- Catches a spoked star on a robot joint's motor shaft when the power fails. Datum: the deck under the part, z up.
- It slides in a hardened bush, bore Ø6, from z 0 to 10.
- Released, its top is at z 12; set, it has risen 3 mm and meets a solenoid's underside at z 15.
- The star lies from z 12.5 to 14.5. Its spokes end 2 mm short of the bush's axis.
- A spring, Ø3.2, stands on the deck. It is 8 mm long when released and lifts with 0.30 N when set.
- A Ø2.5 plunger of 3.2 g rests on the top and presses it down.
- A caught spoke pushes sideways with up to 62 N.
- It must work in any position, also upside down. 12,000 a year.

The spokes end short of the axis, so a plain Ø6 pin would catch them by only 1 mm. A Ø10 head, 2 mm thick, catches them by 3 mm. Set, it overlaps the star by 1.5 mm in height; released, it clears it by 0.5 mm.

The stem is Ø5.96 and ground, to slide freely in the bush. Raised, it still has about 6 mm of guidance. A Ø3.5 bore from below takes the spring, which needs no room of its own that way, and makes the pin lighter. Pin and plunger weigh about 6 g, or 0.06 N, so the spring's 0.30 N lifts them in any position.

At the bush's mouth the hollow stem bends at 62 × 3.75 / 18.3 = 13 MPa. Strength is no issue, but the spoke's edge strikes the head. The pin is therefore turned from C45 and hardened before grinding.

The model, in build123d:

```python
"""Brake pin."""

from build123d import *

FIT = 0.04
PIN_D = 6
PIN_HEAD_D = 10
PIN_HEAD = 2
GUIDE_H = 10
PIN_CLEAR = 0.3
PIN_BORE = 3.5
SPRING_FITTED = 8


def broken(corners):
    """A turned outline of (diameter, z) or (diameter, z, chamfer) corners, as (radius, z) points."""
    points = [Vector(c[0] / 2, c[1]) for c in corners]
    out = []
    for k, (corner, p) in enumerate(zip(corners, points)):
        sides = (points[k - 1], points[(k + 1) % len(points)])
        out += [p + (q - p).normalized() * corner[2] for q in sides] if len(corner) > 2 else [p]
    return [(round(p.X, 4), round(p.Y, 4)) for p in out]


def section(corners):
    """The half section of a turned outline, to be revolved about z."""
    with BuildSketch(Plane.XZ) as sketch:
        with BuildLine():
            Polyline(broken(corners), close=True)
        make_face()
    return sketch.sketch


def brake_pin_outline(stock=0):
    """Its spring stands on the housing's deck, at z = 0, and reaches up into the stem."""
    d = PIN_D - FIT + stock
    return [(0, SPRING_FITTED), (PIN_BORE, SPRING_FITTED), (PIN_BORE, PIN_CLEAR), (d, PIN_CLEAR, 0.3 + stock / 2), (d, GUIDE_H), (PIN_HEAD_D, GUIDE_H, 0.2),
            (PIN_HEAD_D, GUIDE_H + PIN_HEAD, 0.3), (0, GUIDE_H + PIN_HEAD)]


corners = brake_pin_outline()

with BuildPart() as part:
    revolve(section(corners), Axis.Z)

result = part.part
```
